Design the plate that closes a welding positioner's cradle from below and holds its rotary drive. Datum is the spindle axis and the plate's upper face, which rests on four lugs with M6 screws at (±80, ±57.5) mm and 6 mm dowels at (68, 57.5) and (-68, -57.5). Flush with that face sit a 20 x 42 x 12 spindle bearing at the origin, free to float axially, and a 25 x 37 x 7 pinion bearing at (-74.8, -5.2). They see about 750 and 570 N. The gearhead is 80 mm square, centred at (-74.8, 9.8), with four M5 threads on a 94 mm circle and a 34 mm pilot round its shaft, which is in line with the pinion. The shaft is 32 mm long and must end 21 mm above the datum. Cradle ends leave x from -118 to 100. At x = 100 screw heads stand in 3.3 mm, within 23 mm of the centre line and 5.3 mm below the datum. 400 a year.

The gears need their centre distance held, so both bearing seats and the dowel holes are milled from the upper face of one S235 plate, 217 x 135 x 20 mm.

The shaft's reach puts the gearhead's face 11 mm below the datum. A 9 mm deep pocket, 81 mm square, lets the gearhead in. Of the 11 mm left above it, the M5 heads take 5.5 from the upper side, clear of the gears.

The spindle bearing's seat is 13 mm deep for a 12 mm ring, which gives it 1 mm to float; a 36 mm hole below opens the spindle's end to a hexagon key. The pinion bearing rests on a 1.5 mm wide ledge above the 34 mm pilot bore. The M6 heads are sunk from below. A recess 4 mm long, 50 wide and 7 deep at one end clears the screw heads there.

The model, in CadQuery:

```python
"""Motor plate. Closes the cradle from below, and holds the bearings of spindle and pinion at their centre distance. Two dowels put it in line with the spindle's upper bearing. The origin lies on the spindle axis, 17 mm above the plate's upper face."""

import math
import cadquery as cq

CLEAR = {3: 3.4, 4: 4.5, 5: 5.5, 6: 6.6, 8: 9}
SINK = {5: (10, 5.5), 6: (11, 6.5), 8: (14, 10)}  # counterbores: diameter, depth
EDGE = 0.5  # lead-in chamfer of bearing seats, pilot bore and dowel holes
BREAK = 0.4  # chamfer on milled edges that a hand meets
PLATE_T = 4
CRADLE_LEFT, CRADLE_RIGHT, CRADLE_W = -126, 108, 135
CRADLE_SEAM = -17
CRADLE_LOW = -37
END_T = 8
TAB_X = 80
TAB_IN = 6
DOWEL_D = 6
DOWEL_STEP = 12
BASE_GAP, BASE_CORNER = 0.5, 1  # the motor plate touches nothing but the lugs; the radius of its corners
HEAD_ROOM = (4, 50, 7, 3.5)  # in the motor plate's end, for the screw heads at x = 100
LOW_BEARING = (20, 27, 42, 12)
LOW_SEAT, LOW_BORE = 13, 36
GEAR_MODULE = 1.5
WHEEL_TEETH = 80
PINION_TEETH = 20
PINION_BEARING = (25, 28.8, 37, 7)  # right under the teeth, it takes their 570 N off the gearhead's shaft
PINION_SEAT = PINION_BEARING[2] - 0.02  # N7; both rings are pressed, so the bearing has C3 clearance
PINION_ANGLE, CENTRES = 184, GEAR_MODULE * (WHEEL_TEETH + PINION_TEETH) / 2
PINION_AT = (CENTRES * math.cos(math.radians(PINION_ANGLE)), CENTRES * math.sin(math.radians(PINION_ANGLE)))
GEARHEAD = 80
GEARHEAD_R = 7
GEARHEAD_PCD = 94
GEARHEAD_PILOT = 34
SHAFT_OFF = 15
MOTOR_AT = (PINION_AT[0], PINION_AT[1] + SHAFT_OFF)
POCKET, POCKET_PLAY = 9, 0.5
MOTOR_Z = CRADLE_LOW + POCKET


def polar(r, angle):
    return r * math.cos(math.radians(angle)), r * math.sin(math.radians(angle))


def ring_of(circle, count=4, start=45):
    """Places evenly spaced on a pitch circle."""
    return [polar(circle / 2, start + 360 * k / count) for k in range(count)]


def grid_of(size, at=(0, 0)):
    """The four corners of a hole pattern."""
    return [(at[0] + i * size[0] / 2, at[1] + j * size[1] / 2) for i in (-1, 1) for j in (-1, 1)]


END_LEFT, END_RIGHT = CRADLE_LEFT + END_T, CRADLE_RIGHT - END_T
BASE_LEFT, BASE_RIGHT = END_LEFT + BASE_GAP, END_RIGHT - BASE_GAP
TAB_Y = CRADLE_W / 2 - PLATE_T - TAB_IN
BASE_HOLES, DOWEL_HOLES = grid_of((2 * TAB_X, 2 * TAB_Y)), [(k * (TAB_X - DOWEL_STEP), k * TAB_Y) for k in (1, -1)]
GEARHEAD_HOLES = [(MOTOR_AT[0] + x, MOTOR_AT[1] + y) for x, y in ring_of(GEARHEAD_PCD)]

middle = (BASE_LEFT + BASE_RIGHT) / 2
plate = (
    cq.Workplane("XY", origin=(middle, 0, CRADLE_LOW))
    .rect(BASE_RIGHT - BASE_LEFT, CRADLE_W)
    .extrude(CRADLE_SEAM - CRADLE_LOW)
    .edges("|Z")
    .fillet(BASE_CORNER)
    .faces(">Z")
    .edges()
    .chamfer(BREAK)
)
pocket = (
    cq.Workplane("XY", origin=(MOTOR_AT[0], MOTOR_AT[1], CRADLE_LOW))
    .rect(GEARHEAD + 2 * POCKET_PLAY, GEARHEAD + 2 * POCKET_PLAY)
    .extrude(POCKET)
    .edges("|Z")
    .fillet(GEARHEAD_R)
)
head_room = (
    cq.Workplane("XY", origin=(BASE_RIGHT, 0, CRADLE_SEAM))
    .rect(2 * HEAD_ROOM[0], HEAD_ROOM[1])
    .extrude(-HEAD_ROOM[2])
    .edges("|Z")
    .fillet(HEAD_ROOM[3])
)
plate = plate.cut(pocket).cut(head_room)

plate = (
    plate.copyWorkplane(cq.Workplane("XY", origin=(0, 0, CRADLE_SEAM)))
    .pushPoints([(0, 0)])
    .hole(LOW_BORE)
    .pushPoints([(0, 0)])
    .cskHole(LOW_BEARING[2], LOW_BEARING[2] + 2 * EDGE, 90, LOW_SEAT)
    .pushPoints([PINION_AT])
    .cskHole(PINION_SEAT, PINION_SEAT + 2 * EDGE, 90, PINION_BEARING[3])
    .pushPoints(GEARHEAD_HOLES)
    .cboreHole(CLEAR[5], SINK[5][0], SINK[5][1])
    .pushPoints(DOWEL_HOLES)
    .cskHole(DOWEL_D, DOWEL_D + 2 * EDGE, 90)
)

pilot_plane = cq.Plane((PINION_AT[0], PINION_AT[1], MOTOR_Z), (1, 0, 0), (0, 0, -1))
under_plane = cq.Plane((0, 0, CRADLE_LOW), (1, 0, 0), (0, 0, -1))
plate = (
    plate.copyWorkplane(cq.Workplane(pilot_plane))
    .pushPoints([(0, 0)])
    .cskHole(GEARHEAD_PILOT, GEARHEAD_PILOT + 2 * EDGE, 90)
    .copyWorkplane(cq.Workplane(under_plane))
    .pushPoints(BASE_HOLES)
    .cboreHole(CLEAR[6], SINK[6][0], SINK[6][1])
)

result = (
    plate.faces("<Z")
    .wires()
    .filter(lambda wire: wire.Length() > math.pi * DOWEL_D + 1)  # all but the dowel holes
    .edges()
    .chamfer(BREAK)
)
```
